Four relays on one board of a power strip share a live feed, and this conductor distributes it. In mm, x runs along the board, whose ends lie at −47.5 and 49.3, and depth is measured from the board's underside, where the relays sit.

1. It is soldered into slots 3.8 × 1.2 through the 1.6 board, in one line at x −44, −32, −6.5, 19 and 44.5. The last four are beside the relays.
2. The free strip between relays and board edge is 3.6 wide, centred on that line.
3. The feed arrives on a latching flag receptacle for a 6.3 × 0.8 tab (IEC 61210), at x −45.5. It is pushed toward the board with up to 80 N.
4. The receptacle takes 13 of depth from the tab's root. The lined floor lies at 19.5.
5. Current: 16 A, possibly all to the farthest relay, in air at 60 °C.
6. Yearly need: 60,000.

A 2 oz board track is only 0.07 mm thick and, on an outer layer, would need about 7 mm of width for 16 A at a 10 K rise (IPC-2221), about twice the free strip. A separate copper bar standing on edge fits the narrow strip.

It is a flat blank of 0.8 mm copper, tinned, with no bends. The thickness is the tab standard's, so the tab is part of the bar and needs no joint. The bar is 4.8 mm high, which gives 3.84 mm² and 16 / 3.84 = 4.2 A/mm². Only the pins see much more, 6.7 A/mm² over 3 mm. The height also leaves 1.7 mm between the receptacle and the floor.

Five pins, 3 mm wide and 3 mm long, pass through the board and stand 1.4 mm out for soldering. One feeds each relay. The fifth sits beside the tab, where the receptacle pulls and twists. When the receptacle is pushed on, the bar's long edge bears on the board, so the solder joints do not take the 80 N.

The model, in CadQuery:

```python
"""Line bar. Lies flat, y toward the board: carries the line from its tab to a pin beside each relay."""

import cadquery as cq

OUTLET_PITCH, OUTLET_SHIFT = 25.5, -1.25
STATIONS = [(k - 1.5) * OUTLET_PITCH for k in range(4)]
OUTLETS = [x + OUTLET_SHIFT for x in STATIONS]  # one outlet for each relay
RELAYS = [(x + 6, -5) for x in OUTLETS]
BAR_T = 0.8
TAB_W = 6.3
TAB_L = 8
TAB_HOLE = 1.65
TAB_HOLE_AT = 4.5
PIN_W = 3
PIN_L = 3
LINE_BAR_H = 4.8
LINE_TAB_X = -45.5
LINE_PINS = [LINE_TAB_X + 1.5] + [x + 1.5 for x, _ in RELAYS]


def tab_outline(length):
    """A quick-connect tab that hangs from the origin, with the hole that its receptacle latches in."""
    half = [(TAB_W / 2, 0), (TAB_W / 2, 1 - length), (TAB_W / 2 - 1, -length)]
    points = [(-x, y) for x, y in half] + half[::-1]
    return (
        cq.Sketch()
        .polygon(points + points[:1])
        .push([(0, TAB_HOLE_AT - length)])
        .circle(TAB_HOLE / 2, mode="s")
        .reset()
    )


tab = (
    cq.Workplane("XY", origin=(LINE_TAB_X, -LINE_BAR_H, 0))
    .placeSketch(tab_outline(TAB_L))
    .extrude(BAR_T / 2, both=True)
)
pins = (
    cq.Workplane("XY")
    .pushPoints([(x, PIN_L / 2) for x in LINE_PINS])
    .rect(PIN_W, PIN_L)
    .extrude(BAR_T / 2, both=True)
)
bar = (
    cq.Workplane("XY", origin=(LINE_TAB_X - TAB_W / 2, -LINE_BAR_H, 0))
    .box(LINE_PINS[-1] + PIN_W - LINE_TAB_X + TAB_W / 2, LINE_BAR_H, BAR_T, centered=(False, False, True))
    .union(pins)
    .union(tab)
)

result = bar
```
